Two copper bars share out a drone's battery current, 44.4 V and up to 500 A for seconds, and this part holds them on a plywood shelf. From its centre, the bars lie along y at 16 mm to each side; each is 14 mm wide, 6 mm thick and 156 mm long. Each is held by tapping screws at y = ±50, which reach 7 mm below it. Cable screws at y = ±22 and ±66 come 1.3 mm through the bars, and their heads stand 6 mm above them. A loose lug must not bridge the bars. We build 60 aircraft a year.

The part has to insulate, so it is sintered nylon, in one piece with its posts and wall. A 56 x 160 mm floor, 2 mm thick, gives a broad glue face on the shelf.

The bars rest 9 mm up. That leaves 7 mm of air over the floor, so the cable screws end clear of it. Four posts of 18 x 12 mm with 2.3 mm holes take the tapping screws and leave 1 mm of floor below them. Ribs 4 mm thick carry each bar at its middle and near both ends, so with the posts it is supported on both sides of every cable screw.

A 2 mm wall runs the bars' whole length between them. It is 26 mm high, 5 mm above the screw heads, so a lug that turns on its screw meets nylon first.

CAD program (CadQuery, mm):

```python
"""Bus base."""

import cadquery as cq

BAR = (14, 6, 78)
BAR_X = (-212, -244)
BAR_SCREW = 50


def make_bus_base():
    """Keeps the two bars apart and off the shelf, with room under the cable screws."""
    half, end = (BAR_X[0] - BAR_X[1]) / 2, BAR[2]
    plate = (
        cq.Workplane("XY")
        .rect(2 * (half + 12), 2 * (end + 2))
        .extrude(2)
        .edges("|Z")
        .fillet(3)
    )
    posts = (
        cq.Workplane("XY")
        .rarray(2 * half, 2 * BAR_SCREW, 2, 2)
        .rect(18, 12)
        .extrude(9)
    )
    ribs = cq.Workplane("XY").rarray(2 * half, end - 2, 2, 3).rect(18, 4).extrude(9)
    wall = cq.Workplane("XY").rect(2, 2 * end).extrude(26)
    screws = (
        cq.Workplane("XY", origin=(0, 0, 1))
        .rarray(2 * half, 2 * BAR_SCREW, 2, 2)
        .circle(2.3 / 2)
        .extrude(8)
    )
    return plate.union(posts).union(ribs).union(wall).cut(screws)


result = make_bus_base()
```
